Plain bearing for the axle of a small solar car, where drag must be very low. Yearly need: 800, four in each car.

Datum is the end face of the fibreboard bearer, on the axle's centreline.

- It is held in a 5.0 mm eye, 12 mm deep.
- The steel axle is 3 mm across and turns at about 600 rpm, or 1,080 rpm with the car lifted.
- Outside, a wheel hub's 5 mm end face turns with the axle, 4 mm from the datum when centred. The axle should float 0.5 mm each way, and this piece takes the hub's side thrust.
- The deck's underside passes 5 mm above the centreline.
- Radial load is under 2 N running and 20 N when a hand leans on the car.
- Dry dust is likely; a drop of light oil is allowed.

Acetal slides well on steel with little oil and turns cleanly from bar, so one small piece can be both bearing and thrust face.

The body is 5.1 mm across, a 0.1 mm press in the eye, and 8 mm long with a chamfered nose. It needs no glue, which would hold acetal badly anyway. A flange 3.5 mm thick seats on the bearer and ends 0.5 mm short of the centred hub, giving the float asked for. At 8 mm across it reaches past the hub's 5 mm end face and passes 1 mm below the deck.

The bore is 3.3 mm. Its 0.3 mm of play lets the tube close in a little when pressed and still run free. Both mouths are countersunk to guide the axle. Over the 11.5 mm length, 20 N gives 20 / (3 x 11.5) = 0.6 MPa, which is light for acetal.

The model, in FreeCAD:

```python
"""Guide tube. Its flange seats on the bearer's end at z = 0 and takes the hub's thrust."""

import FreeCAD as App
import Part
from FreeCAD import Vector

LEAD_IN = 0.3
EYE_D = 5
TUBE_D = EYE_D + 0.1  # pressed in; the hub outside it keeps it captive
TUBE_L = 8  # within the eye
TUBE_BORE = 3.3  # runs with a drop of light oil
TUBE_FLANGE_D, TUBE_FLANGE_T = 8, 3.5

tube = Part.makeCylinder(TUBE_D / 2, TUBE_L)
top_edges = [e for e in tube.Edges if abs(e.CenterOfMass.z - TUBE_L) < 1e-4]
tube = tube.makeChamfer(LEAD_IN, top_edges)
flange = Part.makeCylinder(TUBE_FLANGE_D / 2, TUBE_FLANGE_T, Vector(0, 0, -TUBE_FLANGE_T))
tube = tube.fuse(flange).removeSplitter()

bore = Part.makeCylinder(TUBE_BORE / 2, TUBE_FLANGE_T + TUBE_L, Vector(0, 0, -TUBE_FLANGE_T))
tube = tube.cut(bore)
for z, direction in ((TUBE_L, Vector(0, 0, -1)), (-TUBE_FLANGE_T, Vector(0, 0, 1))):
    countersink = Part.makeCone(TUBE_BORE / 2 + LEAD_IN, TUBE_BORE / 2, LEAD_IN, Vector(0, 0, z), direction)
    tube = tube.cut(countersink)

result = tube.removeSplitter()
Part.show(result)
```
